- A toy robot's hat comes in a left and a right half. This brick sits under the seam and ties them together; a child presses it on and pulls it off.
- Standard brick grid: 8 mm pitch, studs 4.8 mm diameter by 1.8 mm, height 9.6 mm. It must also work with bricks from other sets.
- Each hat half grips two studs of the rear row, at 4 and 12 mm from the seam. Over the front row the hat's underside is 2.1 mm above the brick's top.
- Two round collars beside the front row leave 31.9 mm between them, centred on the seam.
- The kit's 4.8 mm pins should plug in between the studs, from above or below.
- 50,000 a year.

Two studs for each half make four in a row. The pins call for a second row, as studs in a single row leave only 3.2 mm between them, so this is a 2 x 4 brick. At 15.8 by 31.8 mm it just passes between the collars, and its 1.8 mm studs clear the hat by 0.3 mm.

ABS holds its size well and gives the firm, repeatable grip that bricks need. Underneath, the hollow measures 12.76 by 28.76 mm at its mouth, so the walls press 0.02 mm on the studs of a brick below. Three tubes of 6.55 mm grip between those studs. Their 4.72 mm bores run right through the 1.3 mm roof, so a pin can enter from either face.

Outside and hollow have 0.6 degrees of draft. The brick is gated at its rim.

CAD program (CadQuery, mm):

```python
"""Long brick."""

import math
import cadquery as cq

PRESS = 0.04
DRAFT = 0.6
PITCH, BRICK_H, STUD_D, STUD_H, BRICK_PLAY, BRICK_ROOF = 8, 9.6, 4.8, 1.8, 0.2, 1.3


def slope(depth, degrees=DRAFT):
    return depth * math.tan(math.radians(degrees))


def bore(radius, start, end, lead, drafted=False):
    """A hole along z with a lead-in at both ends; if drafted, it widens both ways from its middle."""
    mouth, waist = radius + drafted * slope((end - start) / 2), [(radius, (start + end) / 2)] * drafted
    return turned([(0, start), (mouth + lead, start), (mouth, start + lead), *waist, (mouth, end - lead), (mouth + lead, end), (0, end)])


def turned(points):
    """A solid of revolution about z from (radius, z) points."""
    return cq.Workplane("XZ").polyline(points).close().revolve(360, (0, 0), (0, 1))


def stud():
    return turned([(0, -0.1), (STUD_D / 2, -0.1), (STUD_D / 2, STUD_H - 0.2), (STUD_D / 2 - 0.2, STUD_H), (0, STUD_H)])


def brick_room(across, along):
    """The hollow of a brick: its walls grip the studs of the one below."""
    return (
        cq.Workplane("XY")
        .rect((across - 1) * PITCH + STUD_D - PRESS, (along - 1) * PITCH + STUD_D - PRESS)
        .extrude(BRICK_H - BRICK_ROOF, taper=DRAFT)
    )


def placed(body, spots):
    """A copy of the body at each of the spots."""
    solid = body.val()
    return spots.eachpoint(lambda loc: solid.moved(loc), True)


along = 4

tube_r, high = PITCH / math.sqrt(2) - STUD_D / 2 + PRESS / 2, BRICK_H - BRICK_ROOF
tube = turned([(0, 0), (tube_r, 0), (tube_r + slope(high), high), (0, high)])
tube_spots = cq.Workplane("XY").rarray(PITCH, PITCH, 1, along - 1)
stud_spots = cq.Workplane("XY", origin=(0, 0, BRICK_H)).rarray(PITCH, PITCH, 2, along)

footprint = (
    cq.Sketch()
    .rect(2 * PITCH - BRICK_PLAY, along * PITCH - BRICK_PLAY)
    .vertices()
    .fillet(0.6)
)

result = (
    cq.Workplane("XY")
    .placeSketch(footprint)
    .extrude(BRICK_H, taper=DRAFT)
    .faces(">Z")
    .edges()
    .fillet(0.35)
    .cut(brick_room(2, along))
    .union(placed(tube, tube_spots))
    .cut(placed(bore(STUD_D / 2 - PRESS, 0, BRICK_H, 0.2, True), tube_spots))
    .union(placed(stud(), stud_spots))
)
```
